- Holds the control electronics of a mobile robot, so that they can be wired on the bench and fitted as one unit.
- Datum: lower front mounting pillar; x rearward, z up, mm.
- Cabinet: four M5 pillars at x 0 and 170, z 0 and 405.
- It enters through a door frame open from x −109 to 204 and z −19 to 784.
- A gauge unit, 104 × 66, must sit behind the door's window, centred on (65, 178). It has M4 points 80 apart vertically.
- Also to be placed: computer 150 × 100 (M4, 114 apart); tilt sensor 40 × 40 (M4, 54 apart); circuit board 120 × 90 (M3 pillars, 110 × 80); and a 276 mm top-hat rail (M4, 260 apart) for units up to 110 tall.
- About 3 kg in all, shaken by site floors. 100 a year.

The door frame sets the width. It is 313 mm wide, so the plate is 311 and passes through flat with everything mounted. At 565 mm high it has room to spare.

The window fixes the gauge unit. The rail goes straight above it, across nearly the full width, and the computer and circuit board share the top. The tilt sensor takes the free space near the bottom.

The plate is laser-cut from 4 mm S235 and zinc plated. That thickness takes M4 threads directly, nearly six turns, so the cased units and the rail need no nuts behind. This matters because the back is out of reach once the plate is on its pillars. The board's four M3 standoffs are pressed into 4.2 mm holes.

Four 5.5 mm holes meet the pillars. The threads and holes are made in a drill jig, and the corners have a 5 mm radius.

The part in build123d (millimetres):

```python
"""Control plate. The brief's datum, the lower front pillar, is at x 90, z 850 here; the units stand on the face y = 0 and look toward -y."""

import math
from build123d import *

DOOR_WINDOW = ((98, 212), (990, 1066))
GEAR_PLATE_X = (-28, 283)
GEAR_PLATE_Z = (835, 1400)
GEAR_PLATE_T = 4
JUNCTION = (36, 60, 24)
STANDOFF_D = {3: 4.2, 5: 7.1}
CLEARANCE = {3: 3.4, 4: 4.5, 5: 5.5, 6: 6.6, 8: 9, 12: 13.5}
CUT = Mode.SUBTRACT
WAYS = {"+x": (1, 0, 0), "-x": (-1, 0, 0), "+y": (0, 1, 0), "-y": (0, -1, 0), "+z": (0, 0, 1), "-z": (0, 0, -1)}


def both(half):
    return (-half, half)


def mid(span):
    return (span[0] + span[1]) / 2


def around(centre, size):
    return (centre - size / 2, centre + size / 2)


def grid(first, second):
    return [(a, b) for a in first for b in second]


def moved(points, by):
    return [(a + by[0], b + by[1]) for a, b in points]


def row(span, pitch):
    """As many places as fit in the span at that pitch, centred in it."""
    count = int((span[1] - span[0]) // pitch)
    return [mid(span) + (k - count / 2) * pitch for k in range(count + 1)]


def face_of(edges):
    face = Face(Wire(edges))
    return face if face.normal_at().Z > 0 else -face


def outline(points):
    """A polygon; a third number rounds that corner."""
    corners, ends, edges = [Vector(*p[:2]) for p in points], [], []
    for k, corner in enumerate(corners):
        r = points[k][2] if len(points[k]) > 2 else 0
        back, on = (corners[k - 1] - corner).normalized(), (corners[(k + 1) % len(corners)] - corner).normalized()
        half = math.radians(back.get_angle(on)) / 2
        leg = r / math.tan(half) if r else 0
        ends.append((corner + back * leg, r and corner + (back + on).normalized() * (r / math.sin(half) - r), corner + on * leg))
    for k, (start, crown, end) in enumerate(ends):
        if (start - ends[k - 1][2]).length > 1e-6:
            edges.append(Edge.make_line(ends[k - 1][2], start))
        if crown:
            edges.append(Edge.make_three_point_arc(start, crown, end))
    return face_of(edges)


def rect(first, second, r=0):
    (a0, a1), (b0, b1) = sorted(first), sorted(second)
    return outline([(a0, b0, r), (a1, b0, r), (a1, b1, r), (a0, b1, r)])


HANGING = (Align.CENTER, Align.CENTER, Align.MAX)


def pad(axis, span, *sketches, mode=Mode.ADD):
    """Extrudes sketches over a span along an axis."""
    start, end = sorted(span)
    plane = {"x": Plane.YZ.offset(start), "y": Plane.XZ.offset(-start), "z": Plane.XY.offset(start)}[axis]
    extrude([plane * sketch for sketch in sketches], amount=end - start, dir=WAYS["+" + axis], mode=mode)


def spots(way, level, points):
    """Places on a face that looks along way; each one's z points out of the face."""
    k = "xyz".index(way[1])
    return [Location(Plane((*p[:k], level, *p[k:]), WAYS["+y" if k == 0 else "+x"], WAYS[way])) for p in points]


def drill(places, d, depth):
    with Locations(*places):
        Cylinder(d / 2, depth, align=HANGING, mode=CUT)


def clearance(places, m, depth):
    drill(places, CLEARANCE[m], depth)


def tap(places, m, depth):
    drill(places, m, depth)


PILLARS = grid((90, 260), (850, 1255))
DRIVES_AT = grid(row((10, 260), 50), [1120])
IO_BOARD, IO_BOARD_AT = (120, 90), (200, 1335)
IO_BOARD_HOLES = grid(both(IO_BOARD[0] / 2 - 5), both(IO_BOARD[1] / 2 - 5))
DIN_RAIL_AT = (110, 1160)
DIN_RAIL_SCREWS = grid(both(130), [0])
UNITS = {"Servo drive": ((46, 170, 95), 1, DRIVES_AT), "Converter": ((150, 50, 70), 1, [(60, 1355)]),
         "Computer": ((150, 100, 60), -1, [(52, 1330)]), "Gauge unit": ((104, 66, 92), -1, [(mid(DOOR_WINDOW[0]), mid(DOOR_WINDOW[1]))]),
         "Contactor": ((66, 80, 80), 1, [(158, 940), (232, 940)]), "Fuse holder": ((40, 90, 45), 1, [(70, 940)]), "Branch fuse": ((20, 60, 45), 1, [(106, 940), (230, 1310)]),
         "Charge contactor": ((40, 60, 60), 1, [(-4, 940)]), "Charge fuse": ((20, 60, 45), 1, [(33, 940)]), "Brake chopper": ((70, 100, 60), 1, [(178, 1330)]),
         "Junction block": (JUNCTION, 1, [(264, 1330)]), "Tilt sensor": ((40, 40, 28), -1, [(40, 920)])}


def unit_screws(size, at=(0, 0)):
    return grid([at[0]], around(at[1], size[1] + 14))


side = -1

t = GEAR_PLATE_T
with BuildPart() as part:
    pad("y", (0, t), rect(GEAR_PLATE_X, GEAR_PLATE_Z, 5))
    clearance(spots("+y", t, PILLARS), 5, t)
    tap(spots("+y", t, [p for size, on, places in UNITS.values() if on == side for at in places for p in unit_screws(size, at)]), 4, t)
    if side < 0:
        tap(spots("+y", t, moved(DIN_RAIL_SCREWS, DIN_RAIL_AT)), 4, t)
        drill(spots("+y", t, moved(IO_BOARD_HOLES, IO_BOARD_AT)), STANDOFF_D[3], t)

result = part.part
```
